This shaft joins a bevel gear to a propeller on a small drone. Distances run from its propeller end, in mm.

- Two bushes with 2.04 mm bores carry it, at 9.4 to 11.4 and 36.3 to 38.3.
- A thrust washer, 2.2 bore and 5.5 outside, has its running face at 27.5. Lift and tooth force pull the shaft onto it, toward the propeller.
- The gear has a 1.94 mm bore and is pressed on from the far end. Its back must stop at 28.2.
- The propeller hub fills the first 7.9, and grips across 1.48 over the first 2.8, then widens to a round bore by 3.4. A 1.2 mm screw crosses it at 1.5.
- The floor is at 40 when the craft stands.
- Torque peaks at 5.1 mN m, speed at 7,200 rpm.
- Damp grass must not rust it. 200,000 a year.

The bushes settle the diameter at 2 mm, and damp grass the material: stainless steel 304.

The washer needs something to run against, and the gear something to stop on. One collar does both. It is 3.6 mm across and fills the 0.7 mm between the two faces. Turning it would mean starting from 3.6 mm bar and cutting most of it away. At 200,000 a year, cold heading the collar from 2 mm wire wastes almost nothing.

The gear's bore is 0.06 mm smaller than the shaft, so it presses on and stays.

At the propeller end, two flats 1.5 mm apart run for 3.5 mm. They carry the torque, so the screw only has to keep the propeller on. Its 1.25 mm hole is drilled square through the flats, 1.5 mm from the tip, where a knock on the blades hardly bends the shaft.

Both ends are chamfered by 0.3 mm to enter bushes and hub. The length of 39.3 mm stops 0.7 mm short of the floor.

The part in CadQuery (millimetres):

```python
"""Rotor shaft, its propeller end at z = 0. GEAR_BACK, SHAFT_TOP and CROSS_HOLE_Z are heights in the drone, where that end lies at SHAFT_FOOT: take 6 off for distances along the shaft."""

import cadquery as cq

GEAR_BACK = 34.2
SHAFT_D, SHAFT_FOOT, SHAFT_TOP, SHAFT_BREAK = 2, 6, 45.3, 0.3
COLLAR_D, COLLAR_T = 3.6, 0.7               # the gear is pressed down to it
FLATS, FLATS_L = 1.5, 3.5                   # two flats drive the propeller and line it up with the cross hole
CROSS_HOLE_D, CROSS_HOLE_Z = 1.25, SHAFT_FOOT + 1.5     # at the tip, deep in the hub, where the shaft is hardly bent


def turned(*profile):
    """A body of revolution about z from (diameter, z) steps."""
    points = [(0, profile[0][1]), *((d / 2, z) for d, z in profile), (0, profile[-1][1])]
    return cq.Workplane("XZ").polyline(points).close().revolve(360, (0, 0), (0, 1))


def shaft_profile():
    """(diameter, z) from the propeller's end."""
    length, seat, end = SHAFT_TOP - SHAFT_FOOT, GEAR_BACK - SHAFT_FOOT, SHAFT_D - 2 * SHAFT_BREAK
    return [(end, 0), (SHAFT_D, SHAFT_BREAK), (SHAFT_D, seat - COLLAR_T), (COLLAR_D, seat - COLLAR_T), (COLLAR_D, seat), (SHAFT_D, seat),
            (SHAFT_D, length - SHAFT_BREAK), (end, length)]


flats = cq.Workplane("XY").rarray(1, FLATS + 1, 1, 2).rect(SHAFT_D, 1).extrude(FLATS_L)
cross_hole = (
    cq.Workplane("XZ")
    .center(0, CROSS_HOLE_Z - SHAFT_FOOT)
    .circle(CROSS_HOLE_D / 2)
    .extrude(SHAFT_D, both=True)
)

result = turned(*shaft_profile()).cut(flats).cut(cross_hole)
```
